The hub of a drone frame is two flat plates with side walls between them. This wall also carries the battery plugs. 400 a year are needed, two for each frame.

Positions are from the middle of the wall, halfway between the plates:
- The plates are 44 mm apart and 2 mm thick. Hinge blocks hold them at that distance, and the wall must not push them apart.
- Each plate has two slots, 23 × 1.7 mm, centred 40 mm to each side.
- The hinge blocks leave 153 mm between them at the wall's inner face.
- One plug sits 44 mm to each side. Each needs a 23 × 10 mm opening with its outer end square, and M3 screws 34 mm apart.
- A data lead with a 12 × 12 mm plug must pass near the middle.
- Nothing may stand out beyond the plates' outer faces.

The plates can hold this wall by themselves, so it needs no screws of its own. Two tabs on each long edge, 20 mm wide, stand in the slots and are trapped when the hub is closed.

I rout it from 1.5 mm phenolic laminate, which drops into the 1.7 mm slots and insulates the plugs. The wall is 152 mm long, which leaves 0.5 mm at each hinge block. It is 43.8 mm high, so the plates seat on the blocks and not on the wall. Over the tabs it measures 47.8 mm, just inside the hub's 48 mm.

Each plug opening is round at its inner end and square at its outer end. Its screw holes are 3.2 mm. The data lead gets a 15 mm square window, centred 8 mm above the middle. Square inside corners have a 1 mm radius, so the cutter must be no thicker than 2 mm.

CAD program (CadQuery, mm):

```python
"""Port panel."""

import cadquery as cq

CLEAR_M3 = 3.2
PLATE_T = 2
HUB_H = 44
PANEL_L = 152
PANEL_T = 1.5
PANEL_PLAY = 0.2
TAB_AT = 40
TAB_L = 20
PORT, PORT_UP = 15, 8
PLUG_AT, PLUG_L, PLUG_W, PLUG_SCREWS = 44, 23, 10, 34
ROUTED_R = 1  # least inside corner of a routed plate


def rounded_block(x, y, length, width):
    return (
        cq.Workplane("XY")
        .center(x, y)
        .rect(length, width)
        .extrude(PANEL_T)
        .edges("|Z")
        .fillet(ROUTED_R)
    )


def make_plain_panel():
    height = HUB_H - PANEL_PLAY
    tabs = (
        cq.Workplane("XY")
        .pushPoints([(TAB_AT, 0), (-TAB_AT, 0)])
        .rect(TAB_L, height + 2 * PLATE_T)
        .extrude(PANEL_T)
    )
    return (
        cq.Workplane("XY")
        .rect(PANEL_L, height)
        .extrude(PANEL_T)
        .union(tabs)
        .edges("|Z")
        .filter(lambda e: abs(e.Center().x) < TAB_AT + TAB_L and abs(e.Center().y) < HUB_H / 2)
        .fillet(ROUTED_R)
    )


blank = make_plain_panel()
port = rounded_block(0, PORT_UP, PORT, PORT)
plug = (
    cq.Workplane("XY")
    .center(PLUG_AT, 0)
    .slot2D(PLUG_L, PLUG_W)
    .extrude(PANEL_T)
    .union(rounded_block(PLUG_AT + PLUG_L / 4, 0, PLUG_L / 2, PLUG_W))
)
screws = [(side * PLUG_AT + x, 0) for side in (1, -1) for x in (PLUG_SCREWS / 2, -PLUG_SCREWS / 2)]

panel = (
    blank.cut(port)
    .cut(plug)
    .cut(plug.mirror("YZ"))
    .cut(cq.Workplane("XY").pushPoints(screws).circle(CLEAR_M3 / 2).extrude(PANEL_T))
)

result = panel
```
